The exhaust treatment can sits behind the sprayer's engine, above the pump gearbox, but the gearbox deck is too short for it. Design what carries the can from that deck.

Measure y rearward from the engine's rear face and x from the can's centre line. The deck is level and runs from y = 90 to 240, with M12 threads at x = ±135, y = 115 and 215. The can weighs 66 kg, with its middle near y = 475. It stands on two feet, each 294 mm wide and 50 mm long, at y = 285 and 665, with M12 threads from below at x = ±135. Its body is 280 mm across and its axis 174 mm above the feet's seats.

It shakes with the engine; allow 3 g. It gets hot, wet and splashed with spray. Fifty a year.

Most of the can hangs behind the deck, so this is a cantilever. At 3 g the moment at the deck's edge, with 11 kg for the cradle's own overhang, is (66 x 0.235 + 11 x 0.23) x 9.81 x 3 = 531 N·m. A flat 6.35 mm plate, though lighter, would see about 215 MPa there and shake badly. Folding both sides up 70 mm makes a channel, and the stress falls to about 30 MPa.

I cut it from 6.35 mm 304 stainless, which stands heat and spray without paint, and bend it twice at 12.7 mm inside radius. Inside width is 340 mm: the 294 mm feet lie flat between the bends, and the can's round body clears the flanges. It runs from y = 95 to 700, just past the rear foot.

All eight holes are 13.5 mm. Bolts into the deck go down from inside the channel, and those for the can come up from beneath, so no nuts are needed.

CAD program (OpenSCAD, mm):

```openscad
// Exhaust cradle. A channel from the gearbox's deck, under both of the exhaust can's saddles.

$fn = 96;

QUARTER = 6.35;
HALF = 12.7;
CLEAR_12 = 13.5;  // clearance hole
DECK_PITCH = 270;
CRADLE_W = 340;
CRADLE_H = 70;
CRADLE_Y = [95, 700];
CRADLE_ROWS = [115, 215];
SADDLE_Y = [285, 665];
eps = 1;

function span(limits) = limits[1] - limits[0];
function about(middle, pitch) = [middle - pitch / 2, middle + pitch / 2];

CRADLE_BOLTS = [for (x = about(0, DECK_PITCH), y = CRADLE_ROWS) [x, y]];
SADDLE_BOLTS = [for (x = about(0, DECK_PITCH), y = SADDLE_Y) [x, y]];

w = CRADLE_W / 2 + QUARTER;

// An upright section with its two lower corners rounded.
module trough(half, low, high, r) {
    hull() {
        for (x = about(0, 2 * (half - r)))
            translate([x, low + r]) circle(r);
        translate([-half, low + r]) square([2 * half, high - low - r]);
    }
}

// The section of a bent sheet: bends have the inside radius r.
module strip(t, r) {
    difference() {
        trough(w, 0, CRADLE_H, r + t);
        trough(w - t, t, CRADLE_H + eps, r);
    }
}

// Upright holes, between two heights.
module bores(d, points, start = -1, end = 60) {
    for (p = points)
        translate([p[0], p[1], start]) cylinder(d = d, h = end - start);
}

module cradle() {
    difference() {
        translate([0, CRADLE_Y[1], 0])
            rotate([90, 0, 0])
                linear_extrude(span(CRADLE_Y)) strip(QUARTER, HALF);
        bores(CLEAR_12, concat(CRADLE_BOLTS, SADDLE_BOLTS), -1, 10);
    }
}

cradle();
```
